Design the carrying handle for a 3.7 kg mains appliance used by cleaning trades, 4,000 a year.

It stands on a flat stainless roof 0.9 mm thick. Two M6 x 12 screws come up from below, 125 mm apart along the unit's length, through the sheet and 2.3 mm of washers; that leaves 8.8 mm of screw above the roof. The handle may rise 90 mm at most.

A gloved hand must fit under it: at least 35 mm high and 95 wide. People snatch the unit out of vans, so allow for 120 N upward at the middle of the grip. Rooms are damp and hold traces of ozone.

A solid bow in bakelite suits this: it is stiff, insulates and doesn't corrode. It is compression moulded on its side, and the mould parts in the plane of the bow, where an oval section releases without added draft.

The section is 27 mm wide for the palm and 15 thick. Its modulus is π x 13.5 x 7.5² / 4 = 596 mm³, so 120 N over 125 mm gives 3,750 / 596 = 6 MPa, far below what bakelite bears.

The centre line rises 50 mm, which leaves 42.5 under the grip and 110 between the legs. The bends have an 18 mm radius on the centre line.

Threads cut in bakelite would crumble, so each foot is moulded round a blind brass M6 insert, 9 mm across and 14 long. Its 11 mm of thread takes the 8.8 mm of screw, 3 mm of bakelite remains on its thin sides, and a groove 0.6 mm deep keeps it from pulling out.

The model, in FreeCAD:

```python
"""Handle. A solid oval bow, moulded round its two inserts."""

import math

import FreeCAD as App
import Part
from FreeCAD import Vector

HANDLE_PITCH, HANDLE_RISE, HANDLE_BEND = 125, 50, 18  # on its centre line
HANDLE_W, HANDLE_T = 27, 15  # oval section
INSERT_D = 9
INSERT_L = 14
INSERT_GROOVE = 0.6


def insert_blank():
    """The groove keeps the insert from pulling out; its knurl isn't drawn."""
    r = INSERT_D / 2
    lower = Part.makeCylinder(r, 0.4 * INSERT_L)
    groove = Part.makeCylinder(
        r - INSERT_GROOVE, 0.2 * INSERT_L, Vector(0, 0, 0.4 * INSERT_L)
    )
    upper = Part.makeCylinder(r, 0.4 * INSERT_L, Vector(0, 0, 0.6 * INSERT_L))
    return lower.multiFuse([groove, upper])


y = HANDLE_PITCH / 2
bend_y = y - HANDLE_BEND
bend_z = HANDLE_RISE - HANDLE_BEND
d = HANDLE_BEND * math.sqrt(0.5)
path = Part.Wire(
    [
        Part.LineSegment(Vector(0, y, 0), Vector(0, y, bend_z)).toShape(),
        Part.Arc(
            Vector(0, y, bend_z),
            Vector(0, bend_y + d, bend_z + d),
            Vector(0, bend_y, HANDLE_RISE),
        ).toShape(),
        Part.LineSegment(
            Vector(0, bend_y, HANDLE_RISE), Vector(0, -bend_y, HANDLE_RISE)
        ).toShape(),
        Part.Arc(
            Vector(0, -bend_y, HANDLE_RISE),
            Vector(0, -bend_y - d, bend_z + d),
            Vector(0, -y, bend_z),
        ).toShape(),
        Part.LineSegment(Vector(0, -y, bend_z), Vector(0, -y, 0)).toShape(),
    ]
)

section = Part.Wire(
    [Part.Ellipse(Vector(0, y, 0), HANDLE_W / 2, HANDLE_T / 2).toShape()]
)
handle = path.makePipeShell([section], True, False)
for side in (1, -1):
    handle = handle.cut(insert_blank().translated(Vector(0, side * y, 0)))

result = handle
Part.show(result)
```
